Upper housing of a portable fibre splicer, silver outside; 8,000 a year. Origin: centre of the lower housing's rim, y to the rear, z up.

- Rim: 151 × 230 mm; four screws from below at x ±62, y −97 and −66, through a shelf at z = −6. Plates on the sides hold the rear: each has a screw into the lower housing at y = 81.5, z = 4.5.
- Screen module 120.7 × 75.8 × 3 mm behind, glass 127 × 75 × 0.9 mm in front; 108 × 65 mm must show. Read from above.
- Six keys in a row before it, 19.7 mm apart.
- A cleaver hangs under the front, its base's top at z = −2.5, screws from below at (−47, −99), (42, −101.5), (30, −62), and an M2 countersunk screw from above at (−13, −99.5), where a post on the base meets the deck's underside at z = 3.5.
- The splicing unit hangs at z = 64, screws at (54, 22), (34, 78), (−54, 70), (−34, 14). Its fibre line is at y = 46, z = 92.
- Wind cover and carrying handle both turn about y = 10, z = 96; the handle pulls 60 N.
- An oven stands on the top at the rear: screws at (±22, 96.4), cables through an 11 mm hole at (0, 89).
- A D-ring on each side pulls 30 N: screws at y 9 and 38, z = 63.3.
- Cables are plugged by hand after the housings are joined.
- Battery and high voltage inside: flame-retardant.

One moulding in PC-ABS V0, painted silver, holds everything in register. Its profile steps up from the front: cleaver deck at z = 6, key ledge at 24.5, screen leaning back 37°, and a flat top at 84. The sides lean in 5°, which frees the part from the mould. Walls are 2.5 mm, and 3 mm at the sides.

Cover and handle share an axis, so one pair of posts carries both. Each post takes a threaded insert at either end, the cover's screw inside and the handle's outside. At 30 N each, 12 mm above the top, a post sees 360 N·mm on a foot about 16 mm square. Curved slots core the posts out, and one of them limits the cover's swing.

Bosses hang from the roof to the splicing unit's four screws, and others from the deck to the cleaver's three from below. Large side openings, 121 mm long, let a hand in to plug the cables. Slides form them and the seats for the plates that close them.

CAD program (FreeCAD, mm):

```python
"""Shell. Here the lower housing's rim lies at z = 72, so heights are 72 more than in the brief."""

import math
import FreeCAD as App
import Part
from FreeCAD import Vector

RIGHT = Vector(1, 0, 0)
UP = Vector(0, 0, 1)
SIDES = (1, -1)
WALL, INSIDE_R = 2.5, 1.25  # of the housings
PILOT = 2.3
SMALL_PILOT = 1.7
SHELF_Z = 66
SEAM_Z = 72
SHELL_SCREWS = [(x * 62, y) for x in SIDES for y in (-97, -66)]
SHELL_X, SHELL_Y, SHELL_R, LEAN, SIDE_WALL = 75.4, 115.2, 21.5, 5, 3
DECK_Z, KEY_Z, BROW_Z, TOP_Z = 78, 96.5, 161, 156
STEP_Y, BROW_Y = -59.5, (0.8, 15)
SCREEN_TILT = 37
WINDOW = (112, 68)
SCREEN_DOWN = 40
KEY_Y, KEY_PITCH, KEY_SIZE, KEY_BOARD_Z = -52.4, 19.7, (12.5, 6.5), 87.4
KEYS = [(KEY_PITCH * (i - 2.5), KEY_Y) for i in range(6)]
KEY_SCREWS = [(2 * KEY_PITCH * i, KEY_Y) for i in (-1, 0, 1)]
DECK_PADS, DECK_PAD = [(s * 65, -77) for s in SIDES], (11.5, 8, 1)
HINGE_Y, HINGE_Z, POST_X, POST_R, POST_SEAM = 10, 168, (52, 67.6), 8, 60.8
STOP_R = 5
STOP_START = -50
COVER_SWING = 100
HINGE_PLATE, HINGE_PLATE_Y, HINGE_PLATE_SCREWS = (60, 11, 0.91), 8.7, 24.8
PLATE_T = 1.21
PLATE_SCREWS = [(-42.8, 84.8), (-13.5, 124.6), (81.5, 131), (81.5, 76.5)]
RING_Y = 23.5
RING_Z = 135.3
RING_SPAN = 29
RING_SCREWS = [(RING_Y + s * RING_SPAN / 2, RING_Z) for s in SIDES]
ARC = Vector(0, 46, 164)
CORE_TOP = -28
CORE_SCREWS = [(54, -24), (34, 32), (-54, 24), (-34, -32)]
COVER_Y = (15.3, 75)
COVER_MAGNETS = [(s * 45, 68.5) for s in SIDES]
TROUGH_Y = 89
OVEN_SCREWS = [(s * 22, 96.4) for s in SIDES]
CABLE_HOLE = 11
CLEAVER_Z = (66, 69.5)
CLEAVER_SCREWS, DECK_SCREW = [(-47, -99), (42, -101.5), (30, -62)], (-13, -99.5)


def tan(degrees):
    return math.tan(math.radians(degrees))


def outline(points, place):
    """A closed outline; a third number rounds its corner."""
    corners = [place(*p[:2]) for p in points]
    bends = []
    for i, p in enumerate(points):
        corner = corners[i]
        r = p[2] if len(p) > 2 else 0
        if not r:
            bends.append([corner])
            continue
        back = (corners[i - 1] - corner).normalize()
        ahead = (corners[(i + 1) % len(corners)] - corner).normalize()
        half = back.getAngle(ahead) / 2
        middle = (back + ahead).normalize()
        reach = r / math.tan(half)
        bends.append([corner + back * reach, corner + middle * (r / math.sin(half) - r), corner + ahead * reach])
    edges = []
    for i, bend in enumerate(bends):
        edges.append(Part.LineSegment(bends[i - 1][-1], bend[0]).toShape())
        if len(bend) > 1:
            edges.append(Part.Arc(*bend).toShape())
    return Part.Face(Part.Wire(edges))


def about(middle, size):
    return middle - size / 2, middle + size / 2


def prism(points, z):
    """An outline in x and y, extruded from z[0] to z[1]."""
    return outline(points, lambda x, y: Vector(x, y, z[0])).extrude(Vector(0, 0, z[1] - z[0]))


def across(points, x):
    """An outline in y and z, extruded along x."""
    return outline(points, lambda y, z: Vector(x[0], y, z)).extrude(Vector(x[1] - x[0], 0, 0))


def along(points, y):
    """An outline in x and z, extruded along y."""
    return outline(points, lambda x, z: Vector(x, y[0], z)).extrude(Vector(0, y[1] - y[0], 0))


def tapered(span, z, draft):
    """The side view of a block, narrowing by the draft from z[0] to z[1]."""
    inset = abs(z[1] - z[0]) * tan(draft)
    return [(span[0], z[0]), (span[1], z[0]), (span[1] - inset, z[1]), (span[0] + inset, z[1])]


def block(x, y, z, draft=0, r=0):
    if draft:
        return along(tapered(x, z, draft), (y[0] - 1, y[1] + 1)).common(across(tapered(y, z, draft), (x[0] - 1, x[1] + 1)))
    return prism([(x[0], y[0], r), (x[1], y[0], r), (x[1], y[1], r), (x[0], y[1], r)], z)


def rod(at, way, d, length):
    return Part.makeCylinder(d / 2, length, Vector(at), Vector(way))


def posts(places, d, z, draft=0):
    """Upright bosses or holes, d across at z[0]."""
    height = z[1] - z[0]
    if not draft:
        return [Part.makeCylinder(d / 2, abs(height), Vector(x, y, min(z))) for x, y in places]
    end = d / 2 - height * tan(draft)
    return [Part.makeCone(d / 2, end, height, Vector(x, y, z[0])) for x, y in places]


def slot(x, y, length, width, z):
    """A slot along x with round ends, length overall."""
    r, far = width / 2, (length - width) / 2
    a, b = Vector(x - far, y - r, z[0]), Vector(x + far, y - r, z[0])
    c, d = Vector(x + far, y + r, z[0]), Vector(x - far, y + r, z[0])
    wire = Part.Wire([
        Part.LineSegment(a, b).toShape(),
        Part.Arc(b, Vector(x + far + r, y, z[0]), c).toShape(),
        Part.LineSegment(c, d).toShape(),
        Part.Arc(d, Vector(x - far - r, y, z[0]), a).toShape(),
    ])
    return Part.Face(wire).extrude(Vector(0, 0, z[1] - z[0]))


def shell_side(z):
    return SHELL_X - (z - SEAM_Z) * tan(LEAN)


def shell_plan(inset):
    z = (SEAM_Z, 180)
    height = z[1] - z[0]
    x, y, r = SHELL_X - SHELL_R, SHELL_Y - SHELL_R, SHELL_R - inset
    parts = [across(tapered(about(0, 2 * (SHELL_Y - inset)), z, LEAN), (-x, x))]
    for sx, sy, turn in ((1, 1, 0), (-1, 1, 90), (-1, -1, 180), (1, -1, 270)):
        middle = Vector(sx * x, sy * y, SEAM_Z)
        corner = Part.makeCone(r, r - height * tan(LEAN), height, middle, UP, 90)
        corner.rotate(middle, UP, turn)
        parts.append(corner)
    return along(tapered(about(0, 2 * (SHELL_X - inset)), z, LEAN), (-y, y)).multiFuse(parts).removeSplitter()


SCREEN_UP = Vector(0, math.sin(math.radians(SCREEN_TILT)), math.cos(math.radians(SCREEN_TILT)))
CORE_BOSSES = [(x, ARC.y + y) for x, y in CORE_SCREWS]


def shell_body(side=0, wall=0):
    def face(z):
        return BROW_Y[0] + (z - BROW_Z) * tan(SCREEN_TILT) + wall / SCREEN_UP.z

    body = shell_plan(side).common(across([
        (-130, 60), (-130, DECK_Z - wall), (STEP_Y - 2 + wall, DECK_Z - wall, 4 + wall),
        (STEP_Y + wall, KEY_Z - wall, 0 if wall == WALL else 2.8 - wall),
        (face(KEY_Z - wall), KEY_Z - wall, 1 + wall), (face(BROW_Z - wall), BROW_Z - wall),
        (BROW_Y[1] - wall - 0.1, BROW_Z - wall), (BROW_Y[1] - wall, TOP_Z - wall), (130, TOP_Z - wall), (130, 60),
    ], (-90, 90))).Solids[0]
    if not wall:
        edges = []
        for e in body.Edges:
            c = e.CenterOfMass
            if c.y < -1 and c.z > SEAM_Z + 5 and (abs(c.x) > 55 or c.y < -110):
                edges.append(e)
        body = body.makeFillet(2, edges)
    return body


def shell_room():
    room = shell_body(SIDE_WALL, WALL)
    return room.makeFillet(INSIDE_R, [e for e in room.Edges if e.CenterOfMass.z > SEAM_Z + 0.01])


def arc_slot(x, start, size, width):
    """A slot round the hinge, with round ends."""
    def at(r, angle, ahead=0):
        a = math.radians(angle)
        return Vector(
            x[0], HINGE_Y + r * math.cos(a) - ahead * math.sin(a), HINGE_Z + r * math.sin(a) + ahead * math.cos(a)
        )

    half, middle, end = width / 2, start + size / 2, start + size
    a, b = at(STOP_R - half, start), at(STOP_R - half, end)
    c, d = at(STOP_R + half, end), at(STOP_R + half, start)
    wire = Part.Wire([
        Part.Arc(a, at(STOP_R - half, middle), b).toShape(),
        Part.Arc(b, at(STOP_R, end, half), c).toShape(),
        Part.Arc(c, at(STOP_R + half, middle), d).toShape(),
        Part.Arc(d, at(STOP_R, start, -half), a).toShape(),
    ])
    return Part.Face(wire).extrude(Vector(x[1] - x[0], 0, 0))


outside, room, roof = shell_body(), shell_room(), TOP_Z - WALL
hinge_plate_places = [(s * HINGE_PLATE_SCREWS, HINGE_PLATE_Y) for s in SIDES]

# bosses and pads
inner = []
for places, d, z in [
    (SHELL_SCREWS, 6, (SHELF_Z, DECK_Z)),
    (CLEAVER_SCREWS, 6, (CLEAVER_Z[1], 85)),
    (KEY_SCREWS, 4.4, (KEY_BOARD_Z + 1.6, KEY_Z)),
    (CORE_BOSSES, 6, (ARC.z + CORE_TOP, BROW_Z)),
    (OVEN_SCREWS + COVER_MAGNETS[:1], 6.2, (roof - 4.5, TOP_Z)),
    (hinge_plate_places, 6, (roof, BROW_Z)),
]:
    inner += posts(places, d, z, -0.6)
for y, z in PLATE_SCREWS[:3] + RING_SCREWS:
    half = 2.4 if (y, z) in RING_SCREWS else 2.9
    for s in SIDES:
        pad = [(s * (shell_side(h) - inset), h) for h, inset in ((z - 3.5, 2), (z - 3.5, 7.1), (BROW_Z, 7.1), (BROW_Z, 2))]
        rib = along(pad, about(y, 9)).common(
            across([(y - half, z - 3.5), (y + half, z - 3.5), (y + half + 0.8, BROW_Z + 10), (y - half - 0.8, BROW_Z + 10)], (-90, 90))
        )
        inner.append(rib)
# the shell's and the cleaver's bosses reach below the seam
limit = shell_body(1.5, 1.2).fuse(block((-66, 66), (-106, -56), (SHELF_Z - 1, SEAM_Z)))
inner = inner[0].multiFuse(inner[1:]).common(limit)

# a step round the inner half of the hinge post's cap
seam = block((50, POST_SEAM), (-10, 30), (180, HINGE_Z + 0.5), 2).cut(rod((45, HINGE_Y, HINGE_Z), RIGHT, 2 * POST_R - 0.8, 20))

# hinge post and fibre guide
post = (
    across([(HINGE_Y - POST_R - 0.2, TOP_Z), (HINGE_Y + POST_R + 0.2, TOP_Z),
            (HINGE_Y + POST_R - 0.2, HINGE_Z + POST_R, POST_R - 0.3), (HINGE_Y - POST_R + 0.2, HINGE_Z + POST_R, POST_R - 0.3)], (50, 70))
    .common(block(POST_X, (-10, 30), (TOP_Z, 180), 0.6))
    .cut(seam)
)
guide = [(-8.5, TOP_Z), (8.5, TOP_Z), (5.8, 163), (4.6, 163), (4.2, 166, 0.8), (2, 166, 0.8), (1.6, ARC.z - 1.6)]
fork = across(
    [(ARC.y + y, *rest) for y, *rest in guide + [(-y, *rest) for y, *rest in guide[:1:-1]]], (60, 70)
).common(block((62.8, 66.6), (20, 70), (TOP_Z, 170), 2))
ears = [post, fork, post.mirror(Vector(), RIGHT), fork.mirror(Vector(), RIGHT)]

beside = across([(-57.1, SEAM_Z), (87.6, SEAM_Z), (87.6, 141.3), (-6.4, 141.3)], (-90, 90)).cut(shell_plan(PLATE_T))

shell = (
    outside.fuse(ears)
    .cut(room)
    .fuse(inner)
    .fuse(block(about(0, 12), (SHELL_Y, SHELL_Y - 2), (SEAM_Z, SEAM_Z + 2.2)))  # a flat for the gate
    .cut(beside)
)
for x in ((-90, -66), (66, 90)):
    shell = shell.cut(across([(-35, 60), (86, 60), (86, 124, 3), (3, 124, 3), (-35, 86, 3)], x))

# screen, keys and the cleaver's deck
screen_origin = Vector(0, BROW_Y[0], BROW_Z) - SCREEN_UP * SCREEN_DOWN
screen = block(about(0, WINDOW[0]), about(0, WINDOW[1]), (0, WALL + 0.5), 2)
screen.Placement = App.Placement(screen_origin, App.Rotation(UP, SCREEN_UP.cross(RIGHT)))
shell = shell.cut(screen)
shell = shell.cut([slot(x, y, KEY_SIZE[0] + 0.4, KEY_SIZE[1] + 0.4, (KEY_Z - WALL, KEY_Z)) for x, y in KEYS])
shell = shell.cut(prism(
    [(-51, -90), (-14, -90), (-14, -95, 2), (-8.3, -95, 2), (-8.3, -102.5), (1.5, -102.5), (1.5, -95.5, 3), (48.5, -95.5, 1), (48.5, -66.3, 1),
     (-14, -66.3, 1), (-14, -70.7), (-51, -70.7)], (DECK_Z + 1, DECK_Z - WALL)))
for x, y in DECK_PADS:
    shell = shell.cut(block(about(x, DECK_PAD[0] + 0.3), about(y, DECK_PAD[1] + 0.3), (DECK_Z, DECK_Z - DECK_PAD[2]), r=1))
shell = shell.cut(prism(
    [(-65, -85), (-65, -109.5, 14), (65, -109.5, 14), (65, -85), (63.8, -85), (63.8, -108.3, 12.8), (-63.8, -108.3, 12.8), (-63.8, -85)],
    (DECK_Z, DECK_Z - 0.5)))
shell = (
    shell.cut(posts([DECK_SCREW], 2.2, (DECK_Z, DECK_Z - WALL)))
    .cut(Part.makeCone(4.6 / 2, 0, 4.6 / 2, Vector(*DECK_SCREW, DECK_Z), Vector(0, 0, -1)))
)

# top: window over the splicing core, hinge plate, cable ways
shell = (
    shell.cut(block(about(0, 106), about(ARC.y, 27.4), (TOP_Z, roof), r=2))
    .cut(block(about(0, 38), (COVER_Y[0] + WALL + 0.1, ARC.y + 26.7), (TOP_Z, roof), r=2))
    .cut(block(about(0, HINGE_PLATE[0] + 0.4), about(HINGE_PLATE_Y, HINGE_PLATE[1] + 0.4), (BROW_Z, BROW_Z - HINGE_PLATE[2]), r=1))
    .cut(posts([(0, TROUGH_Y)], CABLE_HOLE, (TOP_Z, roof)))
    .cut(posts(COVER_MAGNETS[:1], 4.05, (TOP_Z, TOP_Z - 2)))
    .cut(posts(COVER_MAGNETS[:1], 3, (roof - 4.5, roof - 1)))
    .cut(posts(OVEN_SCREWS, PILOT, (TOP_Z, roof - 4.5)))
    .cut(posts(hinge_plate_places, PILOT, (BROW_Z, roof)))
    .cut(posts(SHELL_SCREWS, PILOT + 0.1, (SHELF_Z, DECK_Z - 1.8), 0.5))
    .cut(posts(CLEAVER_SCREWS, PILOT, (CLEAVER_Z[1], DECK_Z - 1.2)))
    .cut(posts(KEY_SCREWS, SMALL_PILOT, (KEY_BOARD_Z, KEY_Z - 1.6)))
    .cut(posts(CORE_BOSSES, PILOT + 0.1, (ARC.z + CORE_TOP, ARC.z + CORE_TOP + 12), 0.5))
)

# the posts take an insert at each end; the first of three slots stops the wind cover, the others core the post out
for s in SIDES:
    shell = shell.cut(rod((s * 70, HINGE_Y, HINGE_Z), (-s, 0, 0), 4, 19))
    for start, size in ((STOP_START - 5, COVER_SWING + 3), (95, 70), (205, 55)):
        shell = shell.cut(arc_slot((s * 68, s * 51), start, size, 2.4))

# machined after moulding
for s in SIDES:
    normal = Vector(s, 0, tan(LEAN)).normalize()
    for y, z in PLATE_SCREWS[:3] + RING_SCREWS:
        at = Vector(s * shell_side(z), y, z) - normal * (PLATE_T - 0.4)
        shell = shell.cut(rod(at, normal * -1, PILOT, 7.5 + 0.4))

result = shell.removeSplitter()
Part.show(result)
```
